The cockpit of a single-seat multicopter has two flat, welded side frames. This part is the sloping length at the front of each, between the nose and the brow.

Datum: floor under the cross beam, y aft, z up, in mm.

- Outer edge runs from (y −958, z 596) to (−554, 982).
- Lower neighbour: a post 30 wide and 50 deep, rising 3.5° forward of vertical.
- Upper neighbour: a pillar 30 wide and 60 deep, rising aft at 26°.
- Both neighbours lie inside the outer edge, and the side faces must be flush. A 20 mm square strut lands on the outboard face at (−893, 619), and a cross tie on the inboard one, just above the lower corner.
- Load case: 720 N upward at the upper end, the lower end held.
- All joints are hand-welded. Used outdoors.
- 40 a year.

The load case sets the section. The upper end stands 404 mm aft of the lower one, so the moment is 720 × 0.404 = 291 N m. A 30 × 60 × 2 tube standing on edge has 5.3 cm³ and sees 55 MPa; welded 6061 yields at about 115 MPa. A 30 mm square tube of the same wall has 2.0 cm³ and would reach 148 MPa.

The 30 mm width keeps the sides flush. At the top, equal depths let both tubes take the same 8.8° mitre. At the bottom the post is only 50 deep, so the cut runs from outer corner to inner corner, 13.8° off square on this tube. Both cuts lie in the frame's plane, so the piece is two plain saw cuts with no holes, and the same piece fits either side.

CAD program (build123d, mm):

```python
"""Front pillar, in its own axes and not the frame's: x runs up the tube from the middle of its lower cut, y is square to the frame's side, and z points into the frame from the outer edge."""

import math
from dataclasses import dataclass
from build123d import *

X, Y, Z = Vector(1, 0, 0), Vector(0, 1, 0), Vector(0, 0, 1)
UP = (Align.CENTER, Align.CENTER, Align.MIN)
ARM = 60
FRAME_WIDTH, FRAME_DEPTH, POST_DEPTH, WALL = 30, 60, 50, 2
ARM_Z = 1125
ROOF_Z = ARM_Z - ARM / 2
FRAME_IN = 125
FRAME_X = FRAME_IN + FRAME_WIDTH / 2
RECLINE = 35
PILLAR_TOP, HEEL_Z = (1053, ROOF_Z), 100
KNEE, CHIN, NOSE_FOOT, NOSE_TOP, BROW, APEX = (-135, 282), (-633, 122), (-939, 286), (-958, 596), (-554, 982), (-200, 1155)
PILLAR_END_Y = -130


def tan(angle):
    return math.tan(math.radians(angle))


def unit(vector):
    return Vector(vector).normalized()


def meet(a, b, plane):
    """Where the line through a and b passes through a plane."""
    return a + (b - a) * ((plane.origin - a).dot(plane.z_dir) / (b - a).dot(plane.z_dir))


def cut_at(point, normal):
    return Plane(origin=point, z_dir=normal)


@dataclass(frozen=True)
class Tube:
    """A sawn length along the x axis of its plane; each end has a mitre and a bevel."""

    section: tuple
    plane: Plane
    length: float
    start: tuple
    end: tuple

    def at(self, x, y=0, z=0):
        return self.plane.from_local_coords((x, y, z))

    def face(self, y=0, z=0):
        """The plane of one of the four outer faces."""
        return cut_at(self.at(0, y * self.section[0] / 2, z * self.section[1] / 2), self.plane.y_dir * y + self.plane.z_dir * z)

    def station(self, y):
        """How far along the tube its axis reaches that y."""
        return (y - self.plane.origin.Y) / self.plane.x_dir.Y

    @property
    def ends(self):
        """The normals of the two cuts, pointing into the tube."""
        return [Vector(way, -way * tan(mitre), -way * tan(bevel)).normalized() for way, (mitre, bevel) in ((1, self.start), (-1, self.end))]


def tube(section, a, b, cut_a=None, cut_b=None, across=X):
    """The tube on the line a to b between two cutting planes (square, if left out), its width lying toward `across`."""
    a, b = Vector(a), Vector(b)
    axis = unit(b - a)
    cuts = [cut_a or cut_at(a, axis), cut_b or cut_at(b, axis)]
    start, end = (meet(a, b, cut) for cut in cuts)
    plane = Plane(origin=start, x_dir=axis, z_dir=axis.cross(across))
    angles = [tuple(math.degrees(math.atan(-cut.z_dir.dot(side) / cut.z_dir.dot(axis))) for side in (plane.y_dir, plane.z_dir)) for cut in cuts]
    return Tube(section, plane, (end - start).length, *angles)


def ring(x, corners, depths, first, last, inward=1):
    """Tubes mitred end to end in an upright plane. The corners (y, z) are those of one edge; each mitre runs from there to the other edge's corner."""
    points = [Vector(x, *corner) for corner in corners]
    normals = [unit(b - a).cross(X) * inward for a, b in zip(points, points[1:])]
    cuts = [first]
    for k in range(1, len(depths)):
        before = points[k] + normals[k - 1] * depths[k - 1]
        inner = meet(before, before + points[k] - points[k - 1], cut_at(points[k] + normals[k] * depths[k], normals[k]))
        cuts.append(cut_at(points[k], (inner - points[k]).cross(X)))
    cuts.append(last)
    return [tube((FRAME_WIDTH, depth, WALL), points[k] + normals[k] * (depth / 2), points[k + 1] + normals[k] * (depth / 2), cuts[k], cuts[k + 1]) for k, depth in enumerate(depths)]


UNDER_ROOF = cut_at(Z * ROOF_Z, Z)
HEEL = (PILLAR_TOP[0] - (ROOF_Z - HEEL_Z) * tan(RECLINE), HEEL_Z)
REAR_PILLAR, LOWER_RAIL, SHIN_RAIL, CHIN_RAIL, NOSE_POST, FRONT_PILLAR, BROW_PILLAR = ring(
    FRAME_X, [PILLAR_TOP, HEEL, KNEE, CHIN, NOSE_FOOT, NOSE_TOP, BROW, APEX], [FRAME_DEPTH] * 4 + [POST_DEPTH] + [FRAME_DEPTH] * 2, UNDER_ROOF, cut_at(Y * PILLAR_END_Y, Y))


def drill(bores):
    """Cuts holes in the part that is being built."""
    for size in sorted({(bore.d, bore.depth) for bore in bores}):
        with Locations(*[Plane(origin=bore.at, z_dir=bore.along) for bore in bores if (bore.d, bore.depth) == size]):
            Cylinder(size[0] / 2, size[1], align=UP, mode=Mode.SUBTRACT)


def sawn(member, bores=(), *ports):
    """A length of tube with both ends cut, then drilled and slotted."""
    *outside, wall = member.section
    spare = 2 * sum(outside)
    with BuildPart() as part:
        with BuildSketch(Plane.YZ.offset(-spare)):
            if len(outside) == 1:
                Circle(outside[0] / 2)
                Circle(outside[0] / 2 - wall, mode=Mode.SUBTRACT)
            else:
                Rectangle(*outside)
                Rectangle(outside[0] - 2 * wall, outside[1] - 2 * wall, mode=Mode.SUBTRACT)
        extrude(amount=member.length + 2 * spare)
        for x, normal in zip((0, member.length), member.ends):
            split(bisect_by=cut_at((x, 0, 0), normal), keep=Keep.TOP)
        drill(bores)
        for port in ports:
            with BuildSketch(Plane(origin=port.at, x_dir=X, z_dir=port.normal)):
                RectangleRounded(port.length, port.width, port.radius, rotation=port.turn)
            extrude(amount=-wall, mode=Mode.SUBTRACT)
    return part.part


result = sawn(FRONT_PILLAR)
```
